Under each side of a laboratory freezer, something has to take the levelling feet and pass their load into the foamed cabinet; 4,000 are needed a year. With y measured back from the door's face, it lies on thin sheet between y = 50 and 595, in a strip 33 mm wide, and must accept M8 feet at y = 70 and 530, M5 hinge screws at 87 and 101, and M5 screws of the compressor plate at 420 and 575, all on one line and all driven from below. Foam holds it down only as far as y = 375; behind that it runs free through a damp, warm compressor bay, and when the loaded cabinet of 100 kg rocks on two feet, one rear foot pushes up with 490 N.

The rear foot decides the section. It stands 155 behind the end of the foam, so the bending moment there is 490 × 155 = 76,000 N mm. Flat bar of 31.75 × 9.525 has a section modulus of 480 mm³ and sees 158 MPa, which S235 bears without counting the side panel's help. Bar of 6.35 would see 355 MPa and yield.

The thickness also gives the M8 feet 9.5 mm of thread, more than one diameter, so no separate nuts are buried in the foam.

The bar is sawn to 534, from y = 56 to 590, then drilled and tapped right through on its centreline: two M8 and four M5. That makes it symmetrical about its length, and the same piece serves left and right. Zinc plating protects the bare part in the bay.

CAD program (build123d, mm):

```python
"""Base rail."""

from build123d import *

RAIL_W, RAIL_T, RAIL_Y = 31.75, 9.525, (56, 590)  # buried rails that carry feet and hinge
FOOT_Y = (70, 530)
HINGE_SCREWS = (87, 101)
TRAY_SCREWS = (420, 575)
X, Y, Z = (1, 0, 0), (0, 1, 0), (0, 0, 1)
LEFT = (-1, 0, 0)
CUT = Mode.SUBTRACT


def at(point, way=Z):
    """A place whose z axis points the given way."""
    return Plane(point, x_dir=Y if way in (X, LEFT) else X, z_dir=way).location


def block(xs, ys, zs, mode=Mode.ADD):
    with Locations(tuple(sum(span) / 2 for span in (xs, ys, zs))):
        Box(*[abs(b - a) for a, b in (xs, ys, zs)], mode=mode)


def holes(d, way, points, reach=8):
    with Locations(*[at(p, way) for p in points]):
        Cylinder(d / 2, 2 * reach, mode=CUT)


with BuildPart() as rail:
    block((-RAIL_W / 2, RAIL_W / 2), RAIL_Y, (0, RAIL_T))
    holes(8, Z, [(0, y, 0) for y in FOOT_Y], RAIL_T)
    holes(5, Z, [(0, y, 0) for y in HINGE_SCREWS + TRAY_SCREWS], RAIL_T)

result = rail.part
```
